This cup holds a compass, carries a telescope's frame and turns on a base. Heights are from the base's top; x points right, y back.

- Base: 10 mm bore; recess 63 mm wide, 2 deep, holding a 0.5 mm slip ring; degree lines from radius 36.2. The spigot ends at -10.8 and takes an M4 x 6 screw.
- Frame: stands at +3 round a 65 mm cylinder; four M3 screws along x, at y ±10, height 8.5. A 30 N push acts at +122.
- Dial: 58.6 mm, underside at +3; clear space below it to +1. Central pin: 2.02 mm press fit.
- Glass: 60.9 x 2 mm, from +10.7, under a sprung flat wire 0.8 thick, 61.9 outside.
- Front wall: a 2.4 mm wide strip moves through it between heights 3.5 and 5.9. A lever pivots 14 degrees left, height 8.5, on an M2 screw; its 1.5 mm stop pin, 7 mm to the right, travels 1.5 mm.
- 1,000 a year.

Nearly every face is a fit, so the box is sand cast in brass CC754S and turned all over, then drilled and tapped.

The wall is 3 mm thick, which gives the M3 screws about one diameter of thread. The push loads each by 30 x 113.5/(2 x 20) = 85 N. A step of 56 mm bore carries the dial's rim and leaves the floor open below.

The glass lies on a ledge in a 61.2 mm bore. Above it, a 62.6 mm groove has a roof bevelled at 30 degrees, which wedges the sprung wire down on the glass.

The flange is 71 mm across, bevelled at its edge, with an index line that ends 0.7 mm short of the degree lines. The spigot is 9.95 mm, for 0.05 mm of play.

The strip's window is 3.6 x 2.8 mm. Its flat top leaves 0.95 mm of wall below the 3 mm hole in which the stop pin travels. Behind that hole's point, about 0.7 mm remains.

The part in OpenSCAD (millimetres):

```openscad
// Compass box.

$fn = 96;
BOX_FN = 192;  // facets of the large turned diameters
eps = 0.01;

EDGE = 0.3;  // broken edges
PLAY = 0.05;  // running fits, off the shaft
COARSE = [[2, 0.4], [2.5, 0.45], [3, 0.5], [4, 0.7], [6, 1]];  // ISO metric pitches
CUT_DEEP = 0.2;  // V-cut graduations
BASE_T = 10;
// seat of the compass box
RECESS_D = 63;
RECESS_DEEP = 2;
SPIGOT_D = 10;
THRUST_T = 0.5;
CENTRE_M = 4;
CENTRE_TAP = 6;
CENTRE_DRILL = 7.2;
CENTRE_WAVE = [16, 10.2, 0.2, 0.8, 1.23, 16];
BOX_D = 65;
BOX_BORE = 59;
BOX_H = 14.5;
FLOOR_H = 1;
FLANGE_D = 71;
FLANGE_GAP = 0.3;
FLANGE_RIM = 1.5;
FLANGE_H = 3;
LAND_D = 67;  // top of the flange, on which the frame stands
INDEX_L = 0.8;  // mark on the flange that reads the degree circle
GLASS_T = 2;
LEDGE_D = 61.2;
LEDGE_H = 10.7;
WIRE_D = 61.9;
WIRE_T = 0.8;
// the groove's bevelled roof wedges the ring down on the glass
WIRE_GROOVE_D = 62.6;
WIRE_GROOVE_H = 12.4;
WIRE_BEVEL = 30;
DIAL_H = 3;
DIAL_STEP_D = 56;
STUD_D = 2;
TAIL_WINDOW = [3.6, 2.8, 0.8];  // width, height, corner
TAIL_WINDOW_H = 4.7;  // its flat top leaves a wall under the cam's stop
CAM_ANGLE = -14;
CAM_H = 8.5;
KNOB_AT = [7, 0.8];
KNOB_PIN = 1.5;
CAM_STOP_D = 3;
CAM_STOP_DEEP = 2.2;
CAM_M = 2;
// spot face for the screw's shoulder and the springs
CAM_SEAT_D = 6.5;
CAM_SEAT_DEEP = 0.25;
SIDE_Y = 10;
SIDE_H = 8.5;
SIDE_M = 3;
BOX_UNDER = THRUST_T - RECESS_DEEP;
SPIGOT_END = -BASE_T - CENTRE_WAVE[3];
INDEX_SLOPE = atan2(FLANGE_H - FLANGE_RIM, (FLANGE_D - LAND_D) / 2);
CAM_STOP_AT = [KNOB_AT[0], KNOB_AT[1] - (CAM_STOP_D - KNOB_PIN) / 2];

// Depth of a 118 degree drill point.
function cone(d) = d / 2 / tan(59);

// Height of the ring groove's bevel at that diameter.
function groove_roof(d) = LEDGE_H + GLASS_T + WIRE_T + (WIRE_D - d) / 2 * tan(WIRE_BEVEL);

// Looks down the flange's slope.
module on_index() {
    translate([0, FLANGE_D / 2, FLANGE_RIM])
        rotate([90 + INDEX_SLOPE, 0, 180])
            children();
}

// On the wall at the cam's screw, z pointing outwards.
module on_cam_wall() {
    rotate([0, 0, CAM_ANGLE])
        translate([0, -BOX_D / 2, CAM_H])
            rotate([90, 0, 0])
                children();
}

// A half section of [diameter, z], revolved about z.
module turned(corners) {
    rotate_extrude()
        polygon([for (c = corners) [c[0] / 2, c[1]]]);
}

// A blind hole down from z = 0, ending in the drill's point.
module drilled(d, depth) {
    turned([[0, eps], [0, -depth - cone(d)], [d, -depth], [d, eps]]);
}

// The compass box before it is drilled.
module box_blank() {
    spigot = SPIGOT_D - PLAY;
    floor_d = RECESS_D - 1;
    rim = 0.4;
    turned([
        [0, SPIGOT_END], [spigot - 2 * EDGE, SPIGOT_END], [spigot, SPIGOT_END + EDGE], [spigot, BOX_UNDER],
        [floor_d - 2 * EDGE, BOX_UNDER], [floor_d, BOX_UNDER + EDGE], [floor_d, FLANGE_GAP],
        [FLANGE_D, FLANGE_GAP], [FLANGE_D, FLANGE_RIM], [LAND_D, FLANGE_H], [BOX_D, FLANGE_H],
        [BOX_D, BOX_H - rim], [BOX_D - 2 * rim, BOX_H], [LEDGE_D, BOX_H],
        [LEDGE_D, groove_roof(LEDGE_D)], [WIRE_GROOVE_D, groove_roof(WIRE_GROOVE_D)], [WIRE_GROOVE_D, WIRE_GROOVE_H],
        [LEDGE_D, WIRE_GROOVE_H], [LEDGE_D, LEDGE_H], [BOX_BORE, LEDGE_H], [BOX_BORE, DIAL_H], [DIAL_STEP_D, DIAL_H],
        [DIAL_STEP_D, FLOOR_H], [0, FLOOR_H]
    ], $fn = BOX_FN);
}

module stud_hole() {
    cylinder(d = STUD_D, h = 2 * BOX_H, center = true);
}

module centre_drill() {
    translate([0, 0, SPIGOT_END])
        rotate([180, 0, 0])
            drilled(CENTRE_M - lookup(CENTRE_M, COARSE), CENTRE_DRILL);
}

module centre_tap() {
    translate([0, 0, SPIGOT_END - eps])
        cylinder(d = CENTRE_M, h = CENTRE_TAP + eps);
}

module side_holes() {
    for (y = [-SIDE_Y, SIDE_Y])
        translate([0, y, SIDE_H])
            rotate([0, 90, 0])
                cylinder(d = SIDE_M, h = 2 * BOX_D, center = true);
}

module tail_window() {
    width = TAIL_WINDOW[0];
    height = TAIL_WINDOW[1];
    radius = TAIL_WINDOW[2];
    translate([0, -BOX_D / 2 - eps, TAIL_WINDOW_H])
        rotate([-90, 0, 0])
            linear_extrude(height = BOX_D - BOX_BORE + eps)
                offset(r = radius)
                    offset(delta = -radius)
                        square([width, height], center = true);
}

module cam_hole() {
    depth = BOX_D - BOX_BORE;
    on_cam_wall() {
        translate([0, 0, -depth])
            cylinder(d = CAM_M, h = depth + eps);
        translate([0, 0, -CAM_SEAT_DEEP])
            cylinder(d = CAM_SEAT_D, h = CAM_SEAT_DEEP + eps);
    }
}

module cam_stop() {
    on_cam_wall()
        translate(concat(CAM_STOP_AT, [0]))
            drilled(CAM_STOP_D, CAM_STOP_DEEP);
}

// index for the degree circle
module index() {
    on_index()
        translate([0, 0, -INDEX_L])
            linear_extrude(height = INDEX_L + 0.5)
                polygon([[0, -CUT_DEEP], [2 * CUT_DEEP, CUT_DEEP], [-2 * CUT_DEEP, CUT_DEEP]]);
}

difference() {
    box_blank();
    stud_hole();
    centre_drill();
    centre_tap();
    side_holes();
    tail_window();
    cam_hole();
    cam_stop();
    index();
}
```
